If the controls fail, something on the turning part of the robot has to run into the fixed swing stop. That is this lug.

Measure from the swing axis and the floor. The lower ring, 116 in radius, has a closed pocket: 18 wide, z = 160 to 185, floor at radius 98, corners R4. The turret above it has a slot 18 wide, open below and outward, from its underside at z = 211 up to 246.2, with its back at radius 99 and R4 corners there. Ring and turret turn together.

The fixed stop has a bumper on each side, 18 across, centred at radius 131 and z = 165. The blow can reach 34 kN, and the lug must outlive it, since the stop behind the bumper is the part meant to give. Make 300 a year.

A 34 kN sideways blow is too much for screws in shear, so the lug is let into both neighbours by tenons and the screws only keep it in. It is milled from tempered 42CrMo4 bar.

The body is 92 mm high and 17.9 wide, and reaches from radius 116.5 to 140, which covers nearly the whole bumper. The ring's tenon is 24.6 high and 18.5 deep, with R4 corners to suit the pocket. The turret's tenon is square and stops 4 mm short of the slot's back, clear of its corner radii.

If the ring's tenon took the bending alone, its root would see 34 kN × 14.5 mm/1,213 mm³ = 406 MPa; the R4 corners take 8% off the section modulus of a full 24.6 × 17.9 rectangle. Inside the pocket it rises further; I expect about 500, still to be tested, against this steel's yield of about 750. One M6 thread crosses each tenon; ring and turret need matching screw holes. The outer edges are rounded to 4 mm.

CAD program (CadQuery, mm):

```python
"""Stop lug, lying on its back: x runs up the robot from the lug's lower end, 154 above the floor, and z outward from radius 116.5."""

import cadquery as cq

LOOSE = 0.1
DISC_Z = 211
LUG_X, LUG_L, LUG_W, LUG_Z, LUG_R = 116.5, 23.5, 18, (154, 246), 4  # stop lug: back, depth, width, ends, edges
RING_POCKET_X, RING_POCKET_Z, TURRET_SLOT_X, TENON_GAP = 98, (160, 185), 99, 0.2
LUG_SCREWS = [(107, 172), (113, 229)]
LUG_SCREW_D = 6

LUG_H, LUG_T = LUG_Z[1] - LUG_Z[0], LUG_W - LOOSE
RING_TENON = RING_POCKET_Z[0] + TENON_GAP - LUG_Z[0], RING_POCKET_Z[1] - TENON_GAP - LUG_Z[0], LUG_X - RING_POCKET_X
TURRET_TENON = DISC_Z + 1 - LUG_Z[0], LUG_H, LUG_X - TURRET_SLOT_X - LUG_R

lug = (
    cq.Workplane("XY")
    .box(LUG_H, LUG_T, LUG_L, centered=(False, True, False))
    .edges("|X and >Z")
    .fillet(LUG_R)
)

start, end, length = RING_TENON
ring_tenon = (
    cq.Workplane("XY")
    .center((start + end) / 2, 0)
    .rect(end - start, LUG_T)
    .extrude(-length)
    .edges("|Z")
    .fillet(LUG_R)
)

start, end, length = TURRET_TENON
turret_tenon = (
    cq.Workplane("XY")
    .center((start + end) / 2, 0)
    .rect(end - start, LUG_T)
    .extrude(-length)
)

# the thread runs right through the lug
screw_holes = (
    cq.Workplane("XZ")
    .pushPoints([(z - LUG_Z[0], x - LUG_X) for x, z in LUG_SCREWS])
    .circle(LUG_SCREW_D / 2)
    .extrude(LUG_T, both=True)
)

result = lug.union(ring_tenon).union(turret_tenon).cut(screw_holes)
```
